Two 6004 ball bearings (20 × 42 × 12) carry a wheel's steel axle. We need the piece that keeps their inner rings apart.

From the inboard face of the first bearing, the rings lie at 0 to 12 and 36 to 48. The outer rings are already held 24 apart by their own sleeve, whose bore is 37. The axle is ground to 20.01 there. An M8 screw in its end clamps hub, both inner rings and this piece against a shoulder with about 12 kN.

The piece turns with the axle in the bearings' grease, at up to 75 rpm. Outdoor temperatures apply. Four wheels on each of 100 robots make 400 a year.

This piece is a strut: it takes the full 12 kN and sets the bearings' distance. I turn it from 303 stainless tube, part it off and face it to 24 mm, the same length as the outer sleeve. If the two differed, tightening the screw would load the balls sideways.

The bore is 20.2 mm, so it slides over the ground seat without marking it. The outside is 25 mm, which bears on the inner rings only and stays 6 mm clear of the outer sleeve.

With 0.3 mm chamfers, the end faces reach from 20.8 to 24.4 mm. The inner rings' own bore edges are rounded by up to 1 mm, so the two may touch only from 22 mm outward, on π/4 × (24.4² − 22²) = 87 mm². That is 137 MPa under the clamp, still below the steel's yield of at least 190 MPa. Stainless also follows the steel axle more closely in heat than aluminium would.

The part in FreeCAD (millimetres):

```python
"""Inner spacer.

z = 0 is its inboard end, 12 outboard of the first bearing's inboard face; AXLE_BEARINGS counts from a plane 4 outboard of that face.
"""

import FreeCAD as App
import Part
from FreeCAD import Vector

BEARING = {"6004": (20, 42, 12), "6804": (20, 32, 7), "698": (8, 19, 6), "32004": (20, 42, 15)}
AXLE_BEARINGS = (-4, 32)
SHAFT_D = 20

outer = 25
inner = SHAFT_D + 0.2
length = AXLE_BEARINGS[1] - AXLE_BEARINGS[0] - BEARING["6004"][2]
edge = 0.3

piece = Part.makeCylinder(outer / 2, length).cut(Part.makeCylinder(inner / 2, length))

# lead-in chamfers on the bore and the outside, at both ends
rims = [e for e in piece.Edges if isinstance(e.Curve, Part.Circle)]
piece = piece.makeChamfer(edge, rims)

result = piece
Part.show(result)
```
